Design the foot of a robot arm. Datum: the steel plate it stands on, and the arm's vertical axis.

- Plate: four M8 threads on a Ø190 circle, at 45° to the x axis; two Ø5 pins at x = ±78, standing 6 mm proud.
- Above, at 62 mm: the first joint's steel sensor disc, Ø132, with a Ø105.9 spigot reaching 2 mm down. It has twelve M5 threads, 8 mm deep, on Ø121, the first at 15°, and a hole for a Ø3 pin at 7.5° on the same circle.
- A panel socket with an M20 × 1.5 thread, 6 mm long, and a Ø26 collar faces +y at 31 mm height. Its wires rise through the middle.

The joint above turns. Its barrel is Ø156, and on one side a branch reaches 92 mm from the axis and carries the next joint. The plate screws need a straight way past the barrel, with the branch turned aside. Load: 345 N m of tilt and as much twist. Splashes and wiping hands. 50 a year.

The arm turns, so the 345 N m of tilt can come from any side. Across the corners, the worst way, a single M8 screw pulls with 345 / 0.19 = 1.8 kN, which is modest. Milled 6061-T6 is stiff enough and needs no pattern for 50 a year; it needs no paint against splashes.

The foot is a 172 mm square flange, 14 mm thick. Its corners carry the screws outside the joint's Ø156, and the sides stay narrow. A Ø154 barrel rises from it on a 5 mm fillet.

Inside is a Ø138 room for the wires, leaving 8 mm of wall. A 13 mm roof closes it down to a Ø106 bore that centres the spigot. The twelve sensor screws go up through this roof from below, so no heads show.

The socket needs a flat seat. A Ø30 spot face cuts 2.5 mm into the barrel and leaves 5.5 mm of wall for the thread. Outer edges are broken 0.5 mm for the hands.

The part in CadQuery (millimetres):

```python
"""Base."""

import math
import cadquery as cq

RUN = 0.05  # play of the plate's pins in the foot
DRIVE_FIT = 0.02  # the hole for the sensor's pin is this much under size
LEAD = 0.5  # lead-in chamfer
HAND_BREAK = 0.5
CLEAR = {2.5: 2.9, 3: 3.4, 4: 4.5, 5: 5.5, 6: 6.6, 8: 9, 10: 11}  # ISO 273 medium
SHOULDER_HEIGHT = 152.5
DOWEL = (3, 8)
DOWEL = (5, 35, 22.5)  # through cup, hub and sensor: diameter, length, radius
DOWEL_DEPTH = 4
SENSOR_PILOT, SENSOR_CIRCLE = 106, 121
RIM_THREAD, RIM_SCREWS = 5, 12  # screws of the sensor's rim

BRANCH_Z = 90.5
BASE_HEIGHT = SHOULDER_HEIGHT - BRANCH_Z
BASE_ROUND, BASE_SQUARE, BASE_CORNER, BASE_FLANGE, BASE_ROOM, BASE_ROOF = 154, 172, 22, 14, 138, 13
BASE_BLEND = 5
BASE_CIRCLE, BASE_SCREW, BASE_PIN, BASE_PIN_AT = 190, (8, 25), (5, 12), 78
BASE_SOCKET_Z, BASE_SOCKET_FLAT, BASE_SPOT = 31, 74.5, 30
BASE_SOCKET = 20  # fine socket thread

# the sensor's pin is DRIVE_FIT under the nominal 3 mm or 5 mm size of its dowel
PIN_HOLE = 3 - DRIVE_FIT


def reamed(d, depth):
    """A blind reamed hole down from the origin, with the drill's deeper core and 140 degree point."""
    r, core = d / 2, round(d - 0.2, 1) / 2
    drilled = depth + 0.8
    tip = core * math.tan(math.radians(20))
    return (
        cq.Workplane("XZ")
        .polyline([(0, 0), (r, 0), (r, -depth), (core, -depth), (core, -drilled), (0, -drilled - tip)])
        .close()
        .revolve(360, (0, 0, 0), (0, 1, 0))
    )


# square flange with a round body
base = (
    cq.Workplane("XY")
    .rect(BASE_SQUARE, BASE_SQUARE)
    .extrude(BASE_FLANGE)
    .edges("|Z")
    .fillet(BASE_CORNER)
    .faces("|Z")
    .edges()
    .chamfer(HAND_BREAK)
    .faces(">Z")
    .workplane()
    .circle(BASE_ROUND / 2)
    .extrude(BASE_HEIGHT - BASE_FLANGE)
)
base = (
    base.edges("%CIRCLE")
    .filter(lambda e: e.radius() > BASE_CORNER + 1 and e.Center().z < BASE_HEIGHT / 2)
    .fillet(BASE_BLEND)
)
base = base.faces(">Z").edges().chamfer(HAND_BREAK)

# room and the sensor's pilot
pilot = SENSOR_PILOT / 2
room = (
    cq.Workplane("XZ")
    .polyline([
        (0, 0),
        (BASE_ROOM / 2, 0),
        (BASE_ROOM / 2, BASE_HEIGHT - BASE_ROOF),
        (pilot, BASE_HEIGHT - BASE_ROOF),
        (pilot, BASE_HEIGHT - LEAD),
        (pilot + LEAD, BASE_HEIGHT),
        (0, BASE_HEIGHT),
    ])
    .close()
    .revolve(360, (0, 0, 0), (0, 1, 0))
)
base = base.cut(room)

# threaded socket in its spot face
spot = cq.Workplane("XZ", origin=(0, BASE_SOCKET_FLAT + 5, BASE_SOCKET_Z)).circle(BASE_SPOT / 2).extrude(5)
socket = (
    cq.Workplane("XZ", origin=(0, BASE_SOCKET_FLAT, BASE_SOCKET_Z))
    .circle(BASE_SOCKET / 2)
    .extrude(BASE_SOCKET_FLAT - BASE_ROOM / 2 + 1.5)
)
base = base.cut(spot).cut(socket)

# screws of the sensor's rim and of the flange
rim_holes = (
    cq.Workplane("XY", origin=(0, 0, BASE_HEIGHT))
    .polarArray(SENSOR_CIRCLE / 2, 180 / RIM_SCREWS, 360, RIM_SCREWS)
    .circle(CLEAR[RIM_THREAD] / 2)
    .extrude(-BASE_ROOF)
)
flange_holes = (
    cq.Workplane("XY")
    .polarArray(BASE_CIRCLE / 2, 45, 360, 4)
    .circle(CLEAR[BASE_SCREW[0]] / 2)
    .extrude(BASE_FLANGE)
)
base = base.cut(rim_holes).cut(flange_holes)

# the sensor's pin
dowel_hole = (
    reamed(PIN_HOLE, DOWEL_DEPTH)
    .translate((SENSOR_CIRCLE / 2, 0, BASE_HEIGHT))
    .rotate((0, 0, 0), (0, 0, 1), 90 / RIM_SCREWS)
)
base = base.cut(dowel_hole)

# the plate's pins, from below
pin_hole = reamed(BASE_PIN[0] + RUN, BASE_PIN[1] / 2 + 1).rotate((0, 0, 0), (1, 0, 0), 180)
for x in (BASE_PIN_AT, -BASE_PIN_AT):
    base = base.cut(pin_hole.translate((x, 0, 0)))

result = base
```
